Line-sensor boards on a school robot need a carrier just ahead of its floor deck, where their M3 screws can be set anywhere over at least 75 mm of width and their leads can rise behind them. With x forward from the robot's centre, the carrier lies on the deck's top face and is held by M3 screws at (63.8,±37); the deck's front edge is an arc of 100 mm radius about x -23, and nothing may reach past x 130. Being the foremost part, it is knocked by walls and hands, taken as 10 N up or down at the middle of its front edge, and 3,000 are made a year.

A flat plate of 1.5 mm aluminium 5052-H32 is enough, turret punched without any bend, so a damaged one is cheap to replace.

Two slots across the robot, 88 x 3.7 mm and 13.8 mm apart, let an M3 screw travel 84 mm. Two short slots lie behind them.

Only two arms, 10 mm wide, lie on the deck. Between them the plate is notched back to x 85.5. The deck's nose ends at x 77, so 8.5 mm stays open for the leads.

The front edge lies at x 113, 49 mm ahead of the screws. A knock of 10 N bends the arms with 490 N mm. At the screw holes two strips 6.8 mm wide remain, 5.1 mm³ together, which gives 96 MPa, below the sheet's yield of about 160 MPa. The same knock at a corner loads one arm more, and may bend it. The front corners are rounded to 8 mm for hands and walls.

The part in FreeCAD (millimetres):

```python
"""Sensor plate."""

import math

import FreeCAD as App
import Part
from FreeCAD import Vector

SIDES = (1, -1)  # left, right
SHEET = 1.5
M3_HOLE = 3.2
PLATE_REAR, PLATE_NOTCH, PLATE_FRONT = 79, 85.5, 113
PLATE_W = 99
PLATE_CORNER_R = 8
ARM_W = 10
ARM_X, ARM_Y = 63.8, 37
PLATE_SLOT_W = 3.7
LONG_SLOT_X = (92.5, 106.3)
LONG_SLOT_L = 88
SHORT_SLOT_X, SHORT_SLOT_Y, SHORT_SLOT_L = 83.5, 39.8, 8.4


def slot(x, y, length):
    """Cutter for a slot along Y, centred on x, y."""
    r = PLATE_SLOT_W / 2
    low, high = y - length / 2 + r, y + length / 2 - r
    edges = [
        Part.LineSegment(Vector(x + r, low, 0), Vector(x + r, high, 0)),
        Part.Arc(Vector(x + r, high, 0), Vector(x, high + r, 0), Vector(x - r, high, 0)),
        Part.LineSegment(Vector(x - r, high, 0), Vector(x - r, low, 0)),
        Part.Arc(Vector(x - r, low, 0), Vector(x, low - r, 0), Vector(x + r, low, 0)),
    ]
    wire = Part.Wire([e.toShape() for e in edges])
    return Part.Face(wire).extrude(Vector(0, 0, SHEET))


# left half of the outline, with its arm
arm_in, arm_out = ARM_Y - ARM_W / 2, ARM_Y + ARM_W / 2
corner_x, corner_y = PLATE_FRONT - PLATE_CORNER_R, PLATE_W / 2 - PLATE_CORNER_R
corner_mid = PLATE_CORNER_R * math.sqrt(0.5)

front = Part.makePolygon([
    Vector(ARM_X, arm_in, 0),
    Vector(PLATE_NOTCH, arm_in, 0),
    Vector(PLATE_NOTCH, 0, 0),
    Vector(PLATE_FRONT, 0, 0),
    Vector(PLATE_FRONT, corner_y, 0),
])
corner = Part.Arc(
    Vector(PLATE_FRONT, corner_y, 0),
    Vector(corner_x + corner_mid, corner_y + corner_mid, 0),
    Vector(corner_x, PLATE_W / 2, 0),
).toShape()
rear = Part.makePolygon([
    Vector(corner_x, PLATE_W / 2, 0),
    Vector(PLATE_REAR, PLATE_W / 2, 0),
    Vector(PLATE_REAR, arm_out, 0),
    Vector(ARM_X, arm_out, 0),
])
arm_end = Part.Arc(
    Vector(ARM_X, arm_out, 0),
    Vector(ARM_X - ARM_W / 2, ARM_Y, 0),
    Vector(ARM_X, arm_in, 0),
).toShape()

outline = Part.Wire(front.Edges + [corner] + rear.Edges + [arm_end])
half = Part.Face(outline).extrude(Vector(0, 0, SHEET))
plate = half.fuse(half.mirror(Vector(0, 0, 0), Vector(0, 1, 0))).removeSplitter()

cutters = [Part.makeCylinder(M3_HOLE / 2, SHEET, Vector(ARM_X, side * ARM_Y, 0)) for side in SIDES]
cutters += [slot(x, 0, LONG_SLOT_L) for x in LONG_SLOT_X]
cutters += [slot(SHORT_SLOT_X, side * SHORT_SLOT_Y, SHORT_SLOT_L) for side in SIDES]
plate = plate.cut(cutters)

result = plate
Part.show(result)
```
